Outer wall and upper frame of a robot vacuum, 100,000 a year, dropped 0.8 m in its carton. Datum: body centre, base underside; x ahead, z up, mm.

- Base: radius 147.4, notched 12.5 wide at ±90°, in to y ±142.9. A tongue of it fills the wall's gap below the charging socket. Its 2.9 screws come up at z 19.8, at (123, ±53), (79, ±115), (-26.5, ±78), (-72.5, ±111.5), (-117, ±56.5).
- Top cover: radius 148.8 from z 71, ceiling z 80.5. Its 4.6 bosses end at z 74.3, at (±134, 0), (35, ±129), (-37, ±69).
- Bin: 66 x 100 about x 12, 105 over its side hooks, rim z 70; lifts out.
- Hatch: 3.3 pins at x -30.5, z 78.75, y ±58 to ±63; tails at y ±56 swing 22 round them, stopping at 97°. Latches at y ±24 catch forward at x 50.7, z 66.
- Fan plate: rear face x -41.2, top z 74, pushed back by 20 N from the gasket between fan and bin. The gasket's ring, 49.4 across about z 37, reaches the bin through the bay's rear wall. The motor, 24.4 across about z 37, reaches back to x -72 in a cradle that is open above, and must be kept down. Exhaust 2.7 l/s rearward.
- Charging socket: 8.6 square, at -105°, from z 10.
- Control board: 50 x 76 about x -87.5, below the deck; its touch spring rises to the cover's ceiling.
- Drive motor's socket: 24 x 19 about (102, 43.5), up through the deck's plane to z 80.2.

The wall, the frame and all the seats can be one ABS moulding, drawn vertically, with a single slide for the rear vents. The wall is 2 mm thick at the rim and 1.5 mm near the top, and leans in by 1° for draft.

A 1.5 mm deck at z 77 ties the wall to ten posts for the base's screws. The posts are cored from above, so that they don't become thick lumps. Six cups in the deck take the cover's bosses and so fix its angle.

The bin's bay has a widened mouth, and side ribs that leave 0.4 mm a side at the rim. The hatch's pins drop into open seats, which the cover closes. Wells below them stop its tails at 97°.

Two ribs hold the top of the fan plate against the 20 N push. Their 3 x 7 mm ramps guide them behind the plate as the shell comes down.

Eleven vents of 2.6 x 26 mm give about 730 mm², so the exhaust leaves at 3.7 m/s.

CAD program (CadQuery, mm):

```python
"""Shell."""

import math
import cadquery as cq

WALL = 1.5
DRAFT = 1
FINE_DRAFT = 0.6  # ribs, bosses and bores
RIB_T = 1.2
LEAD_IN = 0.3
RUNNING = 0.2  # moulded bearings, on the diameter
BODY_R = 150
BODY_H = 82  # 90 over the wheels
RIM_T = 2
NOTCH_W, NOTCH_Y, NOTCH_T = 8.6, 145, 1.7
PORT_ANGLE, PORT_W = -105, 9.2
PORT_Z = 10  # underside of the charging socket
CASE_SCREWS = [(x, side * y) for x, y in ((123, 53), (79, 115), (-26.5, 78), (-72.5, 111.5), (-117, 56.5)) for side in (1, -1)]
TUBE_TOP = 19.8
STRIP_XS = (-48.5, -87.5)
EAR_D = 7.6
BOSS_D = 4.6
CLEAR_D = 2.4
BIG_PILOT_D = 2.4
BIN_X = 12
BIN_L = 66
BIN_W = 100
BIN_R = 8
BIN_TOP = 70
BIN_DRAFT = 0.75
FAN_X = -41.2
FAN_Z = 37
STAY_X = -58
STAY_W = 12
BACKSTOP_Z, BACKSTOP_RAMP = 65, (3, 7)  # two ribs of the deck back the top of the fan against the gasket's push
SEAM_Z, DECK_Z, SPIGOT_R, LEDGE_R = 71, 77, 146.3, 137
BRIDGE_XS, TONGUE_W, SPOKE_W, LOBE_D = (-44, 60), 104, 36, 17
SPRUE_X, SPRUE_D = -41, 5.5
POST_D, POST_PILOT_H, POST_CORE_D = 6.4, 10, 5
BAY_PLAY, BAY_W, BAY_T, BAY_Z, BAY_NOTCH_W, BAY_NOTCH_Z, BAY_LEAD_IN, BAY_RIB_X = 0.4, 106, 1.2, 52, 50, 62.5, 0.9, 17
VENTS, VENT_PITCH, VENT_W, VENT_H, VENT_Z = 11, 6, 2.6, 26, 38
COVER_BOSS_Z = 74.3
COVER_SCREWS = [(134, 0), (-134, 0), (35, 129), (35, -129), (-37, 69), (-37, -69)]
HATCH_XS = (-33, 55)
HATCH_W = 116
FINGER_L, FINGER_W, FINGER_R, FINGER_Z = 20, 30, 8, 67  # the well ahead of the hatch's edge
HINGE_X = -30.5
HINGE_Z = 78.75
PIVOT_D = 3.3
PIVOT_L = 5
HATCH_SWING = 97
TAIL_L, TAIL_T, TAIL_Y, TAIL_Z, TAIL_END, TAIL_PLAY = 21, 2.2, 56, 71.5, 34, 0.7  # side beams of the hatch, and its stop
KEEPER_X, KEEPER_FLARE = 50.7, 2.5
LATCH_Y = 24
LATCH_W = 11
LATCH_Z = 66
BOARD_X = STRIP_XS[1]
BOARD_L = 50
BOARD_W = 76
FAN_MOTOR_D = 24.4
JACK_W = 8.6


def tan(degrees):
    return math.tan(math.radians(degrees))


def polar(r, degrees, x=0, y=0):
    return x + r * math.cos(math.radians(degrees)), y + r * math.sin(math.radians(degrees))


SEAM_R = BODY_R - SEAM_Z * tan(DRAFT)
COVER_Z = BODY_H - WALL


def spread(tool, places):
    """Copies of a solid at points or locations."""
    return cq.Workplane("XY").pushPoints(places).eachpoint(lambda loc: tool.val().moved(loc))


def peg(d, z0, z1, draft=FINE_DRAFT):
    """A round boss or hole."""
    h = abs(z1 - z0)
    base, way = cq.Vector(0, 0, z0), cq.Vector(0, 0, math.copysign(1, z1 - z0))
    if draft:
        solid = cq.Solid.makeCone(d / 2, d / 2 - h * tan(draft), h, base, way)
    else:
        solid = cq.Solid.makeCylinder(d / 2, h, base, way)
    return cq.Workplane(obj=solid)


def bore(d, z0, z1, draft=0):
    """A hole with a lead-in at z0."""
    return peg(d, z0, z1, draft).union(peg(d + 2 * LEAD_IN, z0, z0 + math.copysign(2 * LEAD_IN, z1 - z0), 45))


def prism(outline, z0, z1, draft=DRAFT, at=(0, 0)):
    """A sketch, extruded."""
    solid = cq.Workplane("XY", origin=(at[0], at[1], 0)).placeSketch(outline).extrude(abs(z1 - z0), taper=draft)
    return (solid if z1 > z0 else solid.mirror("XY")).translate((0, 0, z0))


def block(length, width, z0, z1, r=0, draft=DRAFT, at=(0, 0)):
    """A rectangular pad or pocket with corners of radius r."""
    outline = cq.Sketch().rect(length, width)
    if r:
        outline = outline.vertices().fillet(r)
    return prism(outline, z0, z1, draft, at)


def turned(profile):
    """A profile of (r, z), revolved about z."""
    return cq.Workplane("XZ").polyline(profile).close().revolve(360, (0, 0, 0), (0, 1, 0))


def across(profile, width):
    """A profile of (x, z), extruded evenly along y."""
    return cq.Workplane("XZ").polyline(profile).close().extrude(width / 2, both=True)


def finger_well(grow, z0, z1, rear=BIN_X):
    """The outline of the well ahead of the hatch, open toward the rear."""
    front = HATCH_XS[1] + FINGER_L + grow
    outline = cq.Sketch().rect(front - rear, FINGER_W + 2 * grow).vertices(">X").fillet(FINGER_R + grow)
    return prism(outline, z0, z1, at=((front + rear) / 2, 0))


def keeper_pockets():
    """A latch slides down the pocket's front wall and catches under it."""
    pocket = across([(KEEPER_X - 3.3, LATCH_Z + 0.1), (KEEPER_X, LATCH_Z + 0.1), (KEEPER_X + KEEPER_FLARE, DECK_Z), (KEEPER_X - 3.5, DECK_Z)], LATCH_W + 2)
    return spread(pocket, [(0, LATCH_Y), (0, -LATCH_Y)])


deck, inner_r = DECK_Z - WALL, SEAM_R - WALL
bay, bay_front = (BIN_L + 2 * BAY_PLAY, BAY_W), BIN_X + BIN_L / 2 + BAY_PLAY
sides = [cq.Location((0, 0, 0), (0, 0, 1), angle) for angle in (90, -90)]
swing_r = math.hypot(TAIL_L, HINGE_Z - TAIL_Z)
stop_x = polar(swing_r, math.degrees(math.atan2(TAIL_Z - HINGE_Z, -TAIL_L)) + HATCH_SWING, HINGE_X)[0] + TAIL_L * tan(DRAFT)

room = turned([(0, 0), (BODY_R - RIM_T, 0), (inner_r, SEAM_Z - WALL), (SPIGOT_R - WALL, SEAM_Z - WALL), (SPIGOT_R - WALL - 0.1, deck), (0, deck)])
room = room.cut(spread(block(20, NOTCH_W + 2 * NOTCH_T + 2 * deck * tan(DRAFT), deck, 0, at=(NOTCH_Y - NOTCH_T - deck * tan(DRAFT) + 10, 0)), sides))

# the deck is a ledge, a bridge, a spoke, and a tongue that is open over the board
windows = (
    peg(2 * LEDGE_R, deck, DECK_Z, 0)
    .cut(block(BRIDGE_XS[1] - BRIDGE_XS[0], 2 * BODY_R, deck, DECK_Z, draft=0, at=(sum(BRIDGE_XS) / 2, 0)))
    .cut(block(BODY_R, TONGUE_W, deck, DECK_Z, draft=0, at=(-BODY_R / 2, 0)))
    .cut(block(BODY_R, SPOKE_W, deck, DECK_Z, draft=0, at=(BODY_R / 2, 0)))
    .cut(spread(peg(LOBE_D, deck, DECK_Z, 0), CASE_SCREWS))
    .union(block(BOARD_L, BOARD_W, deck, DECK_Z, 5, 0, at=(BOARD_X, 0)))
)

shell = turned([(0, 0), (BODY_R, 0), (SEAM_R, SEAM_Z), (SPIGOT_R, SEAM_Z), (SPIGOT_R - 0.1, DECK_Z - 0.6), (SPIGOT_R - 0.7, DECK_Z), (0, DECK_Z)])
shell = shell.cut(room).cut(windows)
# the notches of the rim
shell = shell.cut(spread(block(20, NOTCH_W + 2 * DECK_Z * tan(DRAFT), DECK_Z, 0, at=(NOTCH_Y - DECK_Z * tan(DRAFT) + 10, 0)), sides))
port = block(10, PORT_W, 0, PORT_Z + JACK_W + 0.1, 0, FINE_DRAFT, (BODY_R, 0))
shell = shell.cut(port.rotate((0, 0, 0), (0, 0, 1), PORT_ANGLE))
vents = (
    cq.Workplane("YZ", origin=(-BODY_R, 0, 0))
    .center(0, VENT_Z)
    .rarray(VENT_PITCH, 1, VENTS, 1)
    .slot2D(VENT_H, VENT_W, 90)
    .extrude(9)
)
shell = shell.cut(vents)
shell = (
    shell.union(spread(peg(POST_D, TUBE_TOP, deck, -FINE_DRAFT), CASE_SCREWS))
    .cut(spread(peg(POST_CORE_D, DECK_Z, TUBE_TOP + POST_PILOT_H + WALL, FINE_DRAFT), CASE_SCREWS))
    .cut(spread(bore(BIG_PILOT_D, TUBE_TOP, TUBE_TOP + POST_PILOT_H, FINE_DRAFT), CASE_SCREWS))
)
# cups that take the cover's bosses, and so clock it
shell = (
    shell.union(spread(peg(EAR_D + 0.6, deck, COVER_BOSS_Z - WALL), COVER_SCREWS))
    .cut(spread(peg(BOSS_D + 2, DECK_Z, COVER_BOSS_Z, 15), COVER_SCREWS))
    .cut(spread(peg(CLEAR_D, COVER_BOSS_Z, COVER_BOSS_Z - WALL, 0), COVER_SCREWS))
)

# Channels for the hatch's side beams, and wells whose front walls stop their tails
for grow in (WALL, 0):
    for front, floor in ((TAIL_END + 1, TAIL_Z - TAIL_PLAY), (stop_x, HINGE_Z - swing_r - TAIL_PLAY)):
        rear = HINGE_X - swing_r - 2 * TAIL_PLAY
        channel = block(front - rear + 2 * grow, TAIL_T + 2 * (TAIL_PLAY + grow), DECK_Z, floor - grow, at=((front + rear) / 2, 0))
        channels = spread(channel, [(0, TAIL_Y), (0, -TAIL_Y)])
        shell = shell.union(channels) if grow else shell.cut(channels)

# Seats of the hatch's pivots, which the cover closes, and room for its heel
pivots = [cq.Location((HINGE_X, side * HATCH_W / 2, 0), (0, 0, 1), 90 - side * 90) for side in (1, -1)]
shell = (
    shell.union(spread(block(PIVOT_D + RUNNING + 2 * WALL, PIVOT_L + 1, DECK_Z, COVER_Z, at=(0, PIVOT_L / 2 + 1.2)), pivots))
    .cut(spread(block(PIVOT_D + RUNNING + 0.1, 2 * PIVOT_L + 0.5, COVER_Z, DECK_Z), pivots))
    .cut(spread(block(PIVOT_D + RUNNING + 1.1, 2 * PIVOT_L + 1.5, COVER_Z, COVER_Z - 1, 0, 30), pivots))
    .cut(block(7, HATCH_W + 1, deck, DECK_Z, 1, 0, (HINGE_X - 2.5, 0)))
)
# the stub of the sprue bears the cover behind the hatch
shell = shell.union(peg(SPRUE_D, DECK_Z, COVER_Z, DRAFT).translate((SPRUE_X, 0, 0)))

# Finger well and keepers, ahead of the bay
keeper = across([(bay_front + 0.2, LATCH_Z + 0.1), (KEEPER_X + WALL, LATCH_Z + 0.1), (KEEPER_X + KEEPER_FLARE + WALL, deck + 0.5), (bay_front + 0.2, deck + 0.5)], LATCH_W + 2 + 2 * RIB_T)
shell = (
    shell.union(finger_well(WALL, deck, FINGER_Z - WALL, rear=bay_front + 0.2))
    .union(finger_well(WALL, DECK_Z, COVER_Z, rear=HATCH_XS[1] + 0.6))
    .union(spread(keeper, [(0, LATCH_Y), (0, -LATCH_Y)]))
)

# Bay of the bin, open to the fan; its ribs centre the bin before the lid's hooks reach the deck
shell = (
    shell.union(block(bay[0] + 2 * BAY_T, bay[1] + 2 * BAY_T, deck, BAY_Z, BIN_R + 2, BIN_DRAFT, (BIN_X, 0)))
    .cut(block(bay[0], bay[1], DECK_Z, BAY_Z, BIN_R + 0.8, BIN_DRAFT, (BIN_X, 0)))
    .cut(block(bay[0] + 2 * BAY_LEAD_IN, bay[1] + 2 * BAY_LEAD_IN, DECK_Z, DECK_Z - 2 * BAY_LEAD_IN, BIN_R + 0.8 + BAY_LEAD_IN, 35, (BIN_X, 0)))
    .cut(block(10, BAY_NOTCH_W, BAY_Z, BAY_NOTCH_Z, at=(BIN_X - BIN_L / 2, 0)))
)
face, middle, flare = BIN_W / 2 + BAY_PLAY, (BIN_W + BAY_W) / 4 + BAY_PLAY, (BIN_TOP - BAY_Z) * tan(BIN_DRAFT)
ribs = [cq.Location((BIN_X + x, 0, 0), (0, 0, 1), side * 90) for side in (1, -1) for x in (BAY_RIB_X, -BAY_RIB_X)]
shell = (
    shell.union(spread(block(2 * (middle - face + flare), RIB_T + 2 * flare, BAY_Z, BIN_TOP, draft=BIN_DRAFT, at=(middle, 0)), ribs))
    .union(spread(across([(face, BIN_TOP), (BAY_W / 2, BIN_TOP), (BAY_W / 2 + 0.2, deck)], RIB_T), ribs))
    .cut(finger_well(0, COVER_Z, FINGER_Z))
    .cut(keeper_pockets())
)

# keeps the fan motor in its cradle
shell = shell.union(block(1.7, STAY_W, deck, FAN_Z + FAN_MOTOR_D / 2 + 0.2, draft=FINE_DRAFT, at=(STAY_X, 0)))
# backstops; their ramps stand the fan upright as the shell comes down
backstops = [(0, side * (STAY_W - RIB_T) / 2) for side in (1, -1)]
ramp = across([(FAN_X, BACKSTOP_Z + BACKSTOP_RAMP[1]), (FAN_X, BACKSTOP_Z), (FAN_X - BACKSTOP_RAMP[0], BACKSTOP_Z)], 2 * RIB_T)
shell = (
    shell.union(spread(block(FAN_X - STAY_X, RIB_T, deck, BACKSTOP_Z, draft=FINE_DRAFT, at=((FAN_X + STAY_X) / 2, 0)), backstops))
    .cut(spread(ramp, backstops))
)

result = shell
```
